An equipment tray has to slide forward through this fuselage frame of a survey drone, with its gear already hung beneath it, and then be held by the frame. The tray is 148 mm wide and 3 mm thick, its underside at height 444. The gear is 136 mm wide, but 150 mm across its cable lugs, which lie at heights from 421 to 431, and it hangs down to about 405. Heights are from the ground, widths about the centreline. The fuselage's room is about 243 mm wide, from 228 to 511 high, with a 20 mm seam tape at the top. At the bottom a removable belly hatch, 116 mm wide, passes under the frame and must not be bonded to it. A floor 148 mm wide lies at height 289, on two 10 mm longerons at ±66, height 284. Two 4 mm wing ribs enter at ±82 with 16 mm tabs centred at 476, and bring up to 450 N between them. 120 frames are needed yearly.

The tray's path decides the shape. One opening, 156 mm wide, runs from the floor to height 432, and a second, 143 mm wide, carries on to 456. Together they pass the gear and the screw heads above the tray. The cable lugs, 150 mm across, need the wider one, and have 3 mm to spare on each side and 1 mm above. The second is narrower than the tray on purpose: a slot of 148.2 x 3.2 mm cuts 2.6 mm into each side of it, and the tray's edges slide in and are bonded there.

Plywood of 4 mm, laser cut, is enough. If both ribs put their whole 450 N here, their tabs would bear with 225 / (4 x 4) = 14 MPa.

Side windows, 19 x 98 mm, take out weight. They leave 10 mm uprights beside the opening and 12 to 14 mm of rim against the shell. Two smaller windows lighten the top and bottom. Notches take the longerons, and 18 mm reliefs clear the creases of the wing fairing.

The model, in build123d:

```python
"""Rear frame, drawn flat: x runs across from the centreline, y is the height from the ground, and z points forward.

In the fuselage's tables and curves, y runs aft and z is the height.
"""

import math
from build123d import *

CUT = Mode.SUBTRACT
SIDES = (1, -1)
SEAM = 0.08  # half the glue line between two shell halves
BOND = 0.12  # glue gap between a shell and its ribs or frames
SLIP = 0.1  # glue gap at tabs, slots and tubes
LEAN = 0.025  # draft at a shell's rim
TAPE = (20, 0.3)  # glass tape behind the seams, laid in the first half and lapped by the second
HULL = [  # y, half width, keel, crown, fullness below and above
    (-612, 11, 349, 371, 2.0, 2.0),
    (-595, 23, 336, 387, 2.0, 2.0),
    (-560, 40, 315, 413, 2.1, 2.0),
    (-480, 73, 279, 460, 2.3, 2.2),
    (-380, 102, 251, 498, 2.5, 2.4),
    (-260, 124, 229, 524, 2.6, 2.6),
    (-130, 134, 215, 535, 2.7, 2.8),
    (0, 136, 210, 535, 2.7, 3.0),
    (150, 132, 215, 526, 2.7, 3.2),
    (300, 119, 231, 507, 2.7, 3.5),
    (450, 98, 253, 479, 2.6, 3.7),
    (600, 76, 273, 446, 2.5, 3.4),
    (742, 56, 288, 406, 2.2, 2.4),
]
HULL_WALL = 1.0
STUB = [  # wing root fairing: x, gain ahead, behind, above and below, trailing radius, trailing drop
    (60, 27, 90, 17, 75, 13, 16),
    (90, 26, 48, 15, 52, 10, 5),
    (112, 23, 23, 11, 32, 7, 1),
    (128, 17, 10, 7, 17, 5, 0),
    (140, 9, 4, 4, 8, 4, 0),
    (150, 4, 1, 2, 3, 3, 0),
    (160, 1, 0, 1, 1, 3, 0),
]
PLAN = [  # x, leading edge, trailing edge's rounding, crests above and below in per cent of the chord
    (160, -55, 0, 9.4, 4.0),
    (375, -33, 0, 8.7, 4.0),
    (630, -6, 0, 8.3, 4.0),
    (900, 24, 0, 8.1, 3.9),
    (1100, 53, 0, 8.0, 3.8),
    (1340, 101, 0, 8.0, 3.8),
    (1500, 140, 0, 8.0, 3.8),
    (1600, 171, 0, 8.0, 3.8),
    (1680, 203, 0, 8.0, 3.8),
    (1730, 233, 0, 8.1, 3.9),
    (1765, 265, 1, 8.3, 4.2),
    (1785, 295, 5, 8.8, 4.9),
    (1796, 323, 14, 10.0, 6.5),
    (1800, 341, 24, 14.0, 11.0),
]
BOOM = [  # y, half width, height above and depth below the parting
    (-484, 6, 3, 5),
    (-480, 14, 6, 12),
    (-468, 24, 10, 24),
    (-445, 34, 14, 36),
    (-410, 40, 16, 44),
    (-375, 41, 16, 46),
    (-310, 37, 16, 46),
    (-240, 34, 16, 46),
    (-70, 34, 16, 46),
    (520, 34, 16, 46),
    (690, 34, 16, 46),
    (760, 38, 16, 46),
    (815, 41, 16, 46),
    (860, 39, 16, 46),
    (905, 34, 17, 45),
    (945, 25, 19, 30),
    (975, 21, 20, 21),
    (1000, 20, 20, 20),
]
PYLON = [(-70, 0), (-40, 7), (-10, 23), (20, 31), (60, 29), (110, 28), (200, 32), (280, 38), (340, 40), (400, 27), (460, 8), (520, 0)]  # y, rise toward the wing
PLY, THIN_PLY = 4, 3
FRAME_Y = dict(nose=-505, gimbal=-385, bay=-215, leg=-122, main=96, rear=268, aft=432, tail=578)
ROOT_RELIEF = dict(main=(130, 438), rear=(115, 450))  # where a frame passes the root fairing's crease
LONGERON, LONGERON_X, SILL_Z = (10, 8), 66, 289
BAY_HALF = 74
TRAY_Z = 444
TRAY_HALF = 74
CENTRE_RIB_X = 82
CABLE_WAY = (213, 476, 46, 17)


def sin(degrees):
    return math.sin(math.radians(degrees))


def cos(degrees):
    return math.cos(math.radians(degrees))


def steps(a, b, count):
    return [a + (b - a) * k / count for k in range(count + 1)]


def root(f, low, high):
    """Where f changes its sign between low and high."""
    rising = f(high) > f(low)
    for _ in range(40):
        middle = (low + high) / 2
        low, high = (low, middle) if (f(middle) > 0) == rising else (middle, high)
    return middle


def fair(rows):
    """A fair curve through rows that never overshoots them, as a function of their first column."""
    gaps = [b[0] - a[0] for a, b in zip(rows, rows[1:])]
    rates = [[(v - u) / h for u, v in zip(a[1:], b[1:])] for a, b, h in zip(rows, rows[1:], gaps)]
    inner = [[3 * (g + h) / ((2 * h + g) / p + (h + 2 * g) / q) if p * q > 0 else 0 for p, q in zip(a, b)] for a, b, g, h in zip(rates, rates[1:], gaps, gaps[1:])]
    slopes = [[1.5 * r - 0.5 * s for r, s in zip(rates[0], inner[0])], *inner, [1.5 * r - 0.5 * s for r, s in zip(rates[-1], inner[-1])]]

    def at(x):
        for end in (0, -1):
            if (x - rows[end][0]) * (1 if end else -1) >= 0:
                return [v + s * (x - rows[end][0]) for v, s in zip(rows[end][1:], slopes[end])]
        k = max(i for i, row in enumerate(rows) if row[0] <= x)
        return [blend((x - rows[k][0]) / gaps[k], a, b, p * gaps[k], q * gaps[k]) for a, b, p, q in zip(rows[k][1:], rows[k + 1][1:], slopes[k], slopes[k + 1])]
    return at


def blend(t, a, b, leaving=0.0, arriving=0.0):
    return (1 + 2 * t) * (1 - t) ** 2 * a + t * (1 - t) ** 2 * leaving + t * t * (3 - 2 * t) * b + t * t * (t - 1) * arriving


def inset(curve, x, wall, ways):
    """A row's sizes, each moved its way by a wall that is measured square to the surface."""
    return [v + way * wall * math.hypot(1, b - a) for v, a, b, way in zip(curve(x), curve(x - 0.5), curve(x + 0.5), ways)]


def oval(angle, start, end, high, full_start, full_end):
    """A point (across, up) of half a full oval: angle -90 at start, 0 at its crest, 90 at end."""
    n = full_start + (full_end - full_start) * (1 + sin(angle)) / 2
    r = (abs(cos(angle)) ** n + abs(sin(angle)) ** n) ** (-1 / n)
    up = (high - SEAM) * r * cos(angle)
    return (start + end) / 2 + ((end - start) / 2 - LEAN * up) * r * sin(angle), SEAM + up


def spline(points):
    return Edge.make_spline([Vector(p) for p in points], parameters=list(range(len(points))))


hull_row, stub_row, plan_row, boom_row, pylon_row = (fair(rows) for rows in (HULL, STUB, PLAN, BOOM, PYLON))


def hull_point(y, angle, wall=0.0):
    """(x, z) on the fuselage's left side; angle -90 is the keel and 90 the crown."""
    half, keel, crown, below, above = inset(hull_row, y, wall, (-1, 1, -1, 0, 0))
    return oval(angle, keel, crown, half, below, above)[::-1]


def hull_z(x, y, side=1, wall=0.0):
    """Height of the fuselage's top (side 1) or belly (side -1)."""
    return hull_point(y, root(lambda a: hull_point(y, a, wall)[0] - max(abs(x), SEAM), 0, 90 * side), wall)[1]


def area(xs, ys, radius=0.0):
    """A rectangle as a face, with rounded corners if it has a radius."""
    face = Face.make_rect(abs(xs[1] - xs[0]), abs(ys[1] - ys[0]))
    return Pos(sum(xs) / 2, sum(ys) / 2) * (face.fillet_2d(radius, face.vertices()) if radius else face)


def window(xs, ys, radius=0.0):
    add(area(xs, ys, radius), mode=CUT)


def holes(d, places):
    with Locations(*places):
        Circle(d / 2, mode=CUT)


def about(middle, size):
    return middle - size / 2, middle + size / 2


def pair(width, x=0.0, y=0.0):
    return [(u, y) for u in about(x, width)]


def bounded(*edges):
    """A face from curves in order; straight lines close the gaps between them."""
    gaps = [Edge.make_line(a @ 1, b @ 0) for a, b in zip(edges, (*edges[1:], edges[0])) if (a @ 1 - b @ 0).length > 1e-6]
    face = Face(Wire([*edges, *gaps]))
    return face if face.normal_at().Z > -0.5 else -face


def plate(sketch, thickness):
    """A flat piece, half of it on each side of the XY plane."""
    with BuildPart() as piece:
        extrude(sketch, thickness / 2, dir=(0, 0, 1), both=True)
    return piece.part


LONGERON_Z = SILL_Z - LONGERON[0] / 2


def hull_outline(y, thickness=PLY, gap=BOND):
    """The room in the fuselage, as the outline of a frame."""
    middle = sum(hull_row(y)[1:3]) / 2
    left = [min((hull_point(v, a, HULL_WALL + gap) for v in about(y, thickness)), key=lambda p: math.hypot(p[0], p[1] - middle)) for a in steps(-90, 90, 24)]
    left = [(0, left[0][1]), *left[1:-1], (0, left[-1][1])]
    return bounded(spline(left), spline([(-x, z) for x, z in left[::-1]]))


def taped_outline(y, thickness=PLY, gap=BOND):
    """The same, with flats for seam tapes on keel and crown; this frame has a tape only at the crown."""
    flats = [side * min(side * hull_z(TAPE[0] / 2 + 1, v, side, HULL_WALL + 2 * BOND + TAPE[1]) for v in about(y, thickness)) for side in (-1, 1)]
    return hull_outline(y, thickness, gap) & area((-200, 200), flats)


def longeron_notches():
    for x in about(0, 2 * LONGERON_X):
        window(about(x, LONGERON[0] + 2 * SLIP), (LONGERON_Z, SILL_Z + 2))
    holes(LONGERON[0] + 2 * SLIP, pair(2 * LONGERON_X, y=LONGERON_Z))


def wing_frame_cuts(name):
    """Slots for the centre ribs, and reliefs at the root fairings."""
    for x in about(0, 2 * CENTRE_RIB_X):
        window(about(x, PLY + 2 * SLIP), about(CABLE_WAY[1], 16 + 2 * SLIP))
    x, z = ROOT_RELIEF[name]
    holes(18, pair(2 * x, y=z))


def at(places, *offsets):
    return [p * (Pos(*o) if isinstance(o, tuple) else o) for p in places for o in offsets]


with BuildSketch() as frame:
    add(taped_outline(FRAME_Y["rear"]))
    window(about(0, 2 * BAY_HALF + 8), (SILL_Z, TRAY_Z - 12), 3)
    window(about(0, 2 * TRAY_HALF - 5), (TRAY_Z - 20, TRAY_Z + 12), 3)
    window(about(0, 2 * (TRAY_HALF + SLIP)), (TRAY_Z - SLIP, TRAY_Z + THIN_PLY + SLIP))
    window((-58, 58), (470, 496), 12)
    window((-44, 44), (250, 274), 11)
    for s in SIDES:
        window((s * 88, s * 107), (322, 420), 9)
    longeron_notches()
    wing_frame_cuts("rear")

result = plate(frame.sketch, PLY)
```
